This is the upright on the opening side of a desk's cupboard door, which is 593 mm high and 19 mm thick. The door's top and bottom rails, each 57 mm wide, end in centred tenons 6.8 mm thick and 11.5 mm long that join its inner edge. Between the rails it guides a floating panel with an edge 6.6 mm thick, which enters 9.5 mm and needs another 2.5 mm for swelling. A bought knob, 30 mm in diameter with an M4 thread 14 mm deep, stands on the front, 70 mm from one end, on a 30 mm screw from behind. The hand's pull against the self-closing hinges is the only working load. Forty a year are needed, for heated homes; the stile may be up to 65 mm wide.

The stile is oak, 593 x 57 x 19 mm, as wide as the rails, so the frame looks even all round. Its long edges are rounded to 1.5 mm where hands meet them.

A groove 7 mm wide and 12 mm deep runs the whole length of the inner edge. The tenons are glued into its ends and the panel slides in the rest, so no separate mortises are cut. The walls beside the groove are 6 mm thick.

The knob gets one 4.5 mm hole right through, on the middle of the width. There it passes 14 mm clear of the groove's floor, in solid wood. A 30 mm screw through 19 mm leaves 11 mm in the knob's thread, short of its bottom, so the knob pulls up tight.

The part in OpenSCAD (millimetres):

```openscad
// Base knob stile.

$fn = 96;

T = 19;
EASE = 1.5;
SCREW_CLEAR = 4.5;
BASE_H = 740;
SKIRT = 89;
TOP_RAIL = [696, BASE_H];  // lower and upper edge
FLOOR_RAIL = [SKIRT, 127];
OVERLAY = 12;
DOOR_FRAME = 57;
GROOVE_W = 7;
GROOVE_D = 12;
BASE_DOOR_H = TOP_RAIL[0] - FLOOR_RAIL[1] + 2 * OVERLAY;
KNOB_SET = 70;

GROOVE_FLOOR = DOOR_FRAME / 2 - GROOVE_D;

eps = 0.01;

module door_stile(height) {
    difference() {
        linear_extrude(height, center = true)
            offset(r = EASE)
                offset(delta = -EASE)
                    square([DOOR_FRAME, T], center = true);

        // groove
        translate([GROOVE_FLOOR, -GROOVE_W / 2, -height / 2 - eps])
            cube([DOOR_FRAME, GROOVE_W, height + 2 * eps]);
    }
}

height = BASE_DOOR_H;

difference() {
    door_stile(height);

    translate([0, 0, height / 2 - KNOB_SET])
        rotate([90, 0, 0])
            cylinder(d = SCREW_CLEAR, h = T + 2 * eps, center = true);
}
```
